A lensed fibre ferrule, Ø1.8 and 6.5 mm long, sends a measuring beam into a cryogenic strut, and this holder keeps it on a flat face there, square to the beam. With the beam as datum, the face has M1.6 threads 3.5 mm to each side, 2.6 mm deep, and reaches 4.2 mm above the beam, 1.6 below and 5 to each side; the screws are 3 mm long with Ø3 heads. The ferrule must be tipped by up to half a degree while it is aligned and then stay put from room temperature to 4 K in vacuum, with only a thin fibre pulling on it; 120 holders a year.

The ferrule has to be tipped first and fixed afterwards, so its hole is a loose seat that is filled with resin. At Ø1.85 and 2.8 mm long it lets the ferrule tip by 0.05/2.8, or about 1° each way, which is twice what is asked.

The seat stands in a boss 5.4 × 4.6 mm with its corners cut off. Around each screw the boss is scooped out to Ø3.2 for the head, which still leaves 0.97 mm of wall beside the ferrule. The flange under it is 1 mm thick, so a 3 mm screw reaches 2 mm into its thread and stops short of the bottom. Round lobes surround the screws and overhang the face by up to 0.7 mm, and the crown between them follows the upper edge of the face. It is milled from titanium grade 2 in one clamping from above, then faced off its stub.

The part in build123d (millimetres):

```python
"""Foot clamp."""

from build123d import *

EDGE = 0.2
M1_6_CLEAR = 1.8
M1_6_SINK = 3.2
PORT_SCREW = 3.5
FOOT_CLAMP_CROWN, FOOT_CLAMP_LOBE, FOOT_CLAMP_T = 3.7, 2, 1
FOOT_CLAMP_BOSS, FOOT_CLAMP_FACET = (5.4, 4.6, 2.8), 1  # across, along, high; its corners are cut off
COLLIMATOR_SEAT = 1.85


def foot_clamp_outline():
    """A crown that runs out into a round lobe at each screw."""
    rise = FOOT_CLAMP_CROWN - FOOT_CLAMP_LOBE
    drop = (PORT_SCREW**2 - rise**2) / (2 * rise)
    meet = Vector(PORT_SCREW, 0) + Vector(PORT_SCREW, drop).normalized() * FOOT_CLAMP_LOBE
    with BuildSketch() as outline:
        SlotCenterToCenter(2 * PORT_SCREW, 2 * FOOT_CLAMP_LOBE)
        with BuildLine():
            ThreePointArc((meet.X, meet.Y), (0, FOOT_CLAMP_CROWN), (-meet.X, meet.Y))
            Line((-meet.X, meet.Y), (meet.X, meet.Y))
        make_face()
        Polygon((meet.X, meet.Y), (-meet.X, meet.Y), (-PORT_SCREW, 0), (PORT_SCREW, 0), align=None)
    return outline.sketch


def foot_boss_outline():
    with BuildSketch() as outline:
        with Locations((0, -FOOT_CLAMP_LOBE)):
            Rectangle(*FOOT_CLAMP_BOSS[:2], align=(Align.CENTER, Align.MIN))
        chamfer(outline.vertices(), FOOT_CLAMP_FACET)
        with Locations((-PORT_SCREW, 0), (PORT_SCREW, 0)):
            Circle(M1_6_SINK / 2, mode=Mode.SUBTRACT)
    return outline.sketch


with BuildPart() as clamp:
    extrude(foot_clamp_outline(), FOOT_CLAMP_T, dir=(0, 0, 1))
    extrude(foot_boss_outline(), FOOT_CLAMP_BOSS[2])
    chamfer(clamp.edges().group_by(Axis.Z)[-1], EDGE)
    Hole(COLLIMATOR_SEAT / 2)
    with Locations((-PORT_SCREW, 0), (PORT_SCREW, 0)):
        Hole(M1_6_CLEAR / 2)

result = clamp.part
```
